An indoor cabinet's door of 1.5 mm sheet, 490 mm wide and 777 mm high, is held shut against its foam seal by a single latch at mid-height, and needs an upright stiffener near each side, 1,200 a year. From the door's centre line, the stiffener has room between 156.2 mm, where the latch ends, and 199.7 mm, where the seal begins; it may be up to 690 mm long and stand 18 mm off the inner face, below the path of the latch's cam. Near the lower ends a cross brace, 12 mm high and 22 mm wide across its crown, is welded between the two stiffeners with its ends 167 mm from the centre line, cut away 3.5 mm high underneath to pass over the stiffeners' flanges, and brings in part of a 360 N pull from the door's stay when someone leans on the open door.

One latch has to press the whole height of the seal, and flat sheet would bow away from it above and below. A closed box along each side cures that with little metal: a hat section, laser cut from 1.5 mm DC01, bent, and welded to the door by its two flanges.

The hat is 42 mm wide, which fits the 43.5 mm between latch and seal. It is 12 mm high, level with the brace, and its 22 mm crown puts the inner web 167 mm from the centre line when the rib stands at 178 mm. The brace's ends then meet an upright web along its height, not a thin flange.

On its own, one rib has a second moment of area of about 1,870 mm⁴. The door's whole flat face has 490 x 1.5³ / 12 = 138 mm⁴. At 660 mm long it stiffens most of the door's height. It is powder coated with the door.

The model, in OpenSCAD:

```openscad
// Door rib. Its length, upright on the door, lies along y here, and its flanges lie on z = 0, the door's inner face.
// The origin is the rib's own middle, 178 mm from the door's centre line.

$fn = 96;

SHEET = 1.5;
RIB_L = 660;
RIB_CROWN = 22;
RIB_W = 42;
RIB_H = 12;

// The points of an arc about c, from angle a to angle b.
function arc(c, r, a, b) =
    let (n = $fn / 4)
    [for (i = [0 : n]) let (w = a + (b - a) * i / n) c + r * [cos(w), sin(w)]];

// One skin of the hat from left to right, d above the underside of the sheet.
function skin(crown, width, height, d) =
    let (
        foot = [crown / 2 + SHEET, 2 * SHEET],
        top = [crown / 2 - 2 * SHEET, height - 2 * SHEET]
    )
    concat(
        [[-width / 2, d]],
        arc([-foot.x, foot.y], 2 * SHEET - d, -90, 0),
        arc([-top.x, top.y], SHEET + d, 180, 90),
        arc(top, SHEET + d, 90, 0),
        arc(foot, 2 * SHEET - d, 180, 270),
        [[width / 2, d]]
    );

// The section of a hat stiffener that stands on y = 0.
module hat(crown, width, height) {
    under = skin(crown, width, height, 0);
    over = skin(crown, width, height, SHEET);
    polygon(concat(under, [for (i = [len(over) - 1 : -1 : 0]) over[i]]));
}

module rib() {
    rotate([90, 0, 0])
        linear_extrude(RIB_L, center = true)
            hat(RIB_CROWN, RIB_W, RIB_H);
}

rib();
```
